The right side of the robot's wrist is open where a reducer is bolted in. It needs a cover that keeps the oil in and can be taken off for repairs.

Datum is the wrist's machined face, a ring 276 mm in outside diameter with sixteen M6 threads on a 254 mm circle, the first at 11.25°. The reducer's flange, 222 mm across, stands 12 mm above the face, with M8 heads on a 204 mm circle up to 20 mm. Its body, 186 mm across, reaches 31 mm. Nearer the middle, turning screw heads reach 35 mm, within a radius of 68 mm.

Behind the cover is an oil bath that may build up 0.2 bar. The room needs a drain for an M10 plug here. The cover rides at the far end of the arm, in dusty halls. Please plan for 300 a year.

It rides at the end of the arm, so I want aluminium, and a hollow dome with a heavy rim suits sand casting: A356, heat-treated to T6.

The rim is 276 mm across and 30 mm high, matching the wrist's face. Inside it the room is about 230 mm wide, enough for the reducer's flange. The dome rises to 58 mm with a roof of 5 mm, so the inside stands 18 mm above the highest turning screw head.

The sixteen M6 heads sit in counterbores at 24 mm, cut down past the dome's edge. That lets a socket key reach them straight from outside.

The joint face is machined flat. A step of 240.4 mm diameter, 1.5 mm deep, holds a 2 mm O-ring inside the screw circle and squeezes it by a quarter, so oil doesn't reach the screws. Under the M10 drain the roof is thickened by a boss to 11 mm for the thread.

The part in FreeCAD (millimetres):

```python
"""Bend cover."""

import math
import FreeCAD as App
import Part
from FreeCAD import Vector

GLAND_H = 1.5
GLAND_W = 2.7
DRAFT = 2
CLEAR = {3: 3.4, 4: 4.5, 5: 5.5, 6: 6.6, 8: 9, 10: 11, 12: 13.5, 16: 17.5, 20: 22, 24: 25}
CAP_HEAD = {3: (5.5, 2.5), 4: (7, 3), 5: (8.5, 4), 6: (10, 5), 8: (13, 6), 10: (16, 8), 12: (18, 10), 16: (24, 14)}  # ISO 4762: head, key
WRIST_DRUM_R = 138
BEND_COVER_HIGH = 58
BEND_COVER_RIM = 30
COVER_WALL = 5


def polar(r, angle):
    return r * math.cos(math.radians(angle)), r * math.sin(math.radians(angle))


def tan(angle):
    return math.tan(math.radians(angle))


def circle_of(d, count, first=0.0):
    return [polar(d / 2, first + 360 * k / count) for k in range(count)]


def hull(circles, z):
    """The taut outline round circles (x, y, r), given anticlockwise."""
    pairs = list(zip(circles, circles[1:] + circles[:1]))
    normals = [math.degrees(math.atan2(b[1] - a[1], b[0] - a[0]) - math.acos((a[2] - b[2]) / math.dist(a[:2], b[:2]))) for a, b in pairs]

    def rim(c, angle):
        return Vector(c[0], c[1], z) + Vector(*polar(c[2], angle), 0)

    edges = []
    for (a, b), here, then in zip(pairs, normals, normals[1:] + normals[:1]):
        edges.append(Part.LineSegment(rim(a, here), rim(b, here)).toShape())
        edges.append(Part.Arc(rim(b, here), rim(b, here + (then - here) % 360 / 2), rim(b, then)).toShape())
    return Part.Wire(edges)


def round_top(shape, z, radius):
    """Rounds the edges that lie at height z."""
    return shape.makeFillet(radius, [e for e in shape.Edges if abs(e.CenterOfMass.z - z) < 0.01])


def boss(circles, height, z, edge, draft=DRAFT):
    """A cast pad: it narrows by its draft, and its far edge is rounded."""
    far = [(x, y, r - height * tan(draft)) for x, y, r in circles]
    pad = Part.makeLoft([hull(circles, z), hull(far, z + height)], True, True)
    return round_top(pad, z + height, edge)


def hole_cutter(x, y, z, d, depth, spot):
    """A through hole below z, with a counterbore (diameter, height) above it."""
    drill = Part.makeCylinder(d / 2, depth + 2, Vector(x, y, z - depth - 1))
    return drill.fuse(Part.makeCylinder(spot[0] / 2, spot[1], Vector(x, y, z)))


def gland_d(pilot):
    return round(pilot) + 2 * GLAND_W


BEND_COVER_RING = circle_of(254, 16, 11.25)
COVER_STOCK = 3
BEND_PORT = Vector(84, -20, BEND_COVER_HIGH - 1.5)
BEND_PORT_DEPTH = 11
COVER_RING_D = 235


def bend_cover_body():
    rim = Part.makeCone(WRIST_DRUM_R, WRIST_DRUM_R - 1, BEND_COVER_RIM + COVER_STOCK, Vector(0, 0, -COVER_STOCK))
    rim = round_top(rim, BEND_COVER_RIM, 3)
    pad = boss([(0, 0, 118), (56, 0, 78)], BEND_COVER_HIGH - BEND_COVER_RIM + 2, BEND_COVER_RIM - 2, 8, 5)
    return rim.fuse(pad).removeSplitter()


def bend_cover_room():
    top = BEND_COVER_HIGH - COVER_WALL
    room = Part.makeCone(115, 111, top + COVER_STOCK, Vector(0, 0, -COVER_STOCK))
    room = round_top(room, top, 6)
    port_boss = Part.makeCone(11, 11 - BEND_PORT_DEPTH * tan(DRAFT), BEND_PORT_DEPTH, BEND_PORT, Vector(0, 0, -1))
    return room.cut(port_boss)


body = bend_cover_body()
room = bend_cover_room()
part = body.cut(room)

# Faces and seats in the order given, then all holes.
part = part.cut(Part.makeCylinder(WRIST_DRUM_R + 3, COVER_STOCK + 1, Vector(0, 0, -COVER_STOCK - 1)))
part = part.cut(Part.makeCylinder(gland_d(COVER_RING_D) / 2, GLAND_H + 1, Vector(0, 0, -1)))

screw_z = BEND_COVER_RIM - 6
screw_spot = (CAP_HEAD[6][0] + 1, BEND_COVER_HIGH - BEND_COVER_RIM + 7)
holes = [hole_cutter(x, y, screw_z, CLEAR[6], screw_z, screw_spot) for x, y in BEND_COVER_RING]
holes.append(hole_cutter(BEND_PORT.x, BEND_PORT.y, BEND_PORT.z, 10, BEND_PORT_DEPTH, (20, 5)))
for hole in holes:
    part = part.cut(hole)

result = part.removeSplitter()
Part.show(result)
```
